Two of these close on a container's neck from opposite sides and carry it between them. Depths are from the top of the head's plate, which is 10 mm thick. Each bolts to the finger of an air gripper, 44 mm from the head's axis when closed. The finger's face lies 6 mm beside the head's middle plane and has M8 threads 24 and 44 mm deep. A neck pad 12 mm thick goes underneath, with its top 66 mm deep, held by two M6 screws 12 mm apart in the middle plane. The finger moves 16 mm outward to open, inside a ring whose inner radius is 88 mm. The grip is up to 1,870 N, and a container of 65 kg hangs on each pair, doubled in a hard stop. A robot has four, so 1,200 a year.

I want the pad's pull in the head's middle plane, because any offset would twist the finger. The finger's face is 6 mm beside that plane, so a plate 12 mm thick sits exactly across it. That also leaves room for M6 threads in its lower edge, 10 mm deep.

The grip bends the jaw below the lower M8 screw: 1,870 N × 28 mm = 52 N m. The container adds about 14 N m, since it hangs nearer the axis. The plate is 28 mm wide there, with a 9 mm hole centred 12 mm from its inner edge, so the bending stress at that edge is about 48 MPa. Mild steel is enough.

The jaw tapers from 34 mm at the top to 24 mm at the pad. It begins 13 mm deep, 3 mm under the head's plate. Open, its outer edge is 82 mm from the axis, 6 mm inside the ring.

It is a flat outline, so I laser cut it, drill and tap it in a jig, and zinc plate it.

The part in CadQuery (millimetres):

```python
"""Gripper jaw."""

import math
import cadquery as cq

PITCH = {3: 0.5, 4: 0.7, 5: 0.8, 6: 1, 8: 1.25, 10: 1.5, 12: 1.75, 16: 2, 20: 2.5, 24: 3}
CLEAR = {3: 3.4, 4: 4.5, 5: 5.5, 6: 6.6, 8: 9, 10: 11, 12: 13.5, 16: 17.5, 20: 22}
JAW_T = 12
JAW_DROP = 66


def tapped(x, d, depth):
    """Threaded holes, drilled three pitches deeper than they are tapped."""
    pitch = PITCH[d]
    r, core, floor = d / 2, (d - pitch) / 2, depth + 3 * pitch
    point = floor + core * math.tan(math.radians(20))
    return (
        cq.Workplane("XY", origin=(x, -JAW_DROP, JAW_T / 2))
        .polyline([(0, 0), (r, 0), (r, depth), (core, depth), (core, floor), (0, point)])
        .close()
        .revolve(360, (0, 0), (0, 1))
    )


JAW_SCREWS, PAD_SCREWS = (-24, -44), (-6, 6)


def jaw_blank():
    """Drawn flat, with y upward from the top of the head's plate. The finger's face is z = 0 and the head's middle plane z = 6; closed, the head's axis is at x = -44."""
    return (
        cq.Workplane("XY")
        .polyline([(-12, -13), (-12, -JAW_DROP), (12, -JAW_DROP), (22, -13)])
        .close()
        .extrude(JAW_T)
        .edges("|Z and >Y").fillet(3)
        .edges("|Z and <Y").fillet(1)
    )


# screw holes
piece = (
    jaw_blank()
    .faces(">Z").workplane(origin=(0, 0, 0))
    .pushPoints([(0, y) for y in JAW_SCREWS])
    .hole(CLEAR[8])
)

# pad screws
for x in PAD_SCREWS:
    piece = piece.cut(tapped(x, 6, 10))

result = piece
```
